Behind a servo motor's coils, bare copper links join the phases. They need an insulating carrier. Zero is its underside, which rests on the carrier below; radii and angles are about the motor's axis.

- Twelve wire tails, 3.3 mm thick, come up from below at a radius of 58.6 mm, every 30° from 26.5°.
- On it lie links 1.5 mm thick, between radii 47.25 and 70.25, and three terminals 15 mm across, centred at a radius of 67 mm at 11°, 131° and 251°.
- Under each terminal hangs a nut, 8.7 mm across and 2 mm high. The carrier below touches only with its rims and ribs, and leaves 3.5 mm free under each nut's place.
- An earthed shield surrounds it: a hub of 44 mm radius inside, a wall at about 80 mm outside. The links' bare edges must not face it directly.
- 220 V class. The tails are soldered in place with tin-silver, which melts at 221 °C; the winding runs near 100 °C.
- 6,000 a year.

Soldering heat decides the material: PPS with 40% glass bears it, and it insulates. It is an injection-moulded ring with a 1.5 mm floor, from radius 45.5 to 76.5 mm, between hub and wall.

Two rims stand 2 mm above the floor. The links are 1.5 mm thick, so the rims hide their edges from the shield. The outer one leaves 0.5 mm beside the terminals.

Twelve stiff tails must enter at once. Each hole is therefore a funnel, 5 mm wide below and 3.7 mm above, which leads the wire in and then places it. Three larger holes, just over 9 mm, let the nuts sink in, so the terminals lie flat on the floor. The nuts come out 0.5 mm below, where the lower carrier leaves room. All holes taper and the rims have 1° of draft, so the part leaves a plain two-part mould.

CAD program (CadQuery, mm):

```python
"""Upper tray. For the phase links and the terminals, whose nuts it holds."""

import math
import cadquery as cq

DRAFT = 1
TEETH, FIRST_TOOTH = 12, -15
TOOTH_W, TIP_X = 19.5, 55.5
FILM = 0.25
FILM_PROUD = 2.5
WIRE_PITCH = 3.4
LAYER_TURNS = (6, 4)
ROW_X = TIP_X + FILM + WIRE_PITCH / 2
LAYER_Y = [TOOTH_W / 2 + FILM + WIRE_PITCH * (0.5 + k * math.sin(math.pi / 3)) for k in (0, 1)]     # the second layer lies in the furrows of the first
HEAD_R = 5.2
HEAD_H = [FILM_PROUD + HEAD_R + k * WIRE_PITCH for k in (0, 1)]
TRAY_R, TRAY_T, TRAY_RIMS = (45.5, 76.5), 1.5, (3.5, 2)         # rims of the lower and the upper tray
TRAY_HOLE = (3.7, 5)
TERMINAL_AT = (67, 26)
CLINCH = (8.7, 2, 6.4, 0.9)                                     # M5 nut: body and its height, shank and its length
LEAD_TEETH = (0, 8, 4)


def polar(radius, degrees):
    return radius * math.cos(math.radians(degrees)), radius * math.sin(math.radians(degrees))


def turned(point, degrees):
    c, s = polar(1, degrees)
    return point[0] * c - point[1] * s, point[0] * s + point[1] * c


def slope(depth, degrees=DRAFT):
    return depth * math.tan(math.radians(degrees))


TOOTH_ANGLES = [FIRST_TOOTH + 360 / TEETH * k for k in range(TEETH)]


def coil_turns():
    """Row, distance from the tooth's middle and head height of each turn: six outward on the tooth, four back on top of them."""
    first, second = LAYER_TURNS
    return [*[(ROW_X + WIRE_PITCH * k, LAYER_Y[0], HEAD_H[0]) for k in range(first)], *[(ROW_X + WIRE_PITCH * (first - 1.5 - k), LAYER_Y[1], HEAD_H[1]) for k in range(second)]]


START = coil_turns()[0][:2]


def cones(points, bottom_r, top_r):
    """Tapered holes through the tray's floor."""
    cone = cq.Solid.makeCone(bottom_r, top_r, TRAY_T)
    return cq.Workplane("XY").pushPoints(points).eachpoint(lambda loc: cone.moved(loc))


def make_tray(rim, tails):
    """Carries one level of links. Its rims stand between them and the shield."""
    (inner, outer), (small, large) = TRAY_R, TRAY_HOLE
    top, lean = TRAY_T + rim, slope(TRAY_T + rim)
    tray = (
        cq.Workplane("XZ")
        .polyline([(inner, 0), (outer, 0), (outer - lean, top), (outer - TRAY_T + lean, top), (outer - TRAY_T, TRAY_T), (inner + TRAY_T, TRAY_T), (inner + TRAY_T - lean, top),
                   (inner + lean, top)])
        .close()
        .revolve(360, (0, 0, 0), (0, 1, 0))
        .edges("%CIRCLE").edges(">>Z[1]").fillet(0.25)
    )
    return tray.cut(cones([turned(tail, angle) for angle in TOOTH_ANGLES for tail in tails], large / 2, small / 2))


terminals = [turned(polar(*TERMINAL_AT), TOOTH_ANGLES[tooth]) for tooth in LEAD_TEETH]

result = make_tray(TRAY_RIMS[1], (START,)).cut(cones(terminals, CLINCH[0] / 2 + 0.3, CLINCH[0] / 2 + 0.2))
```
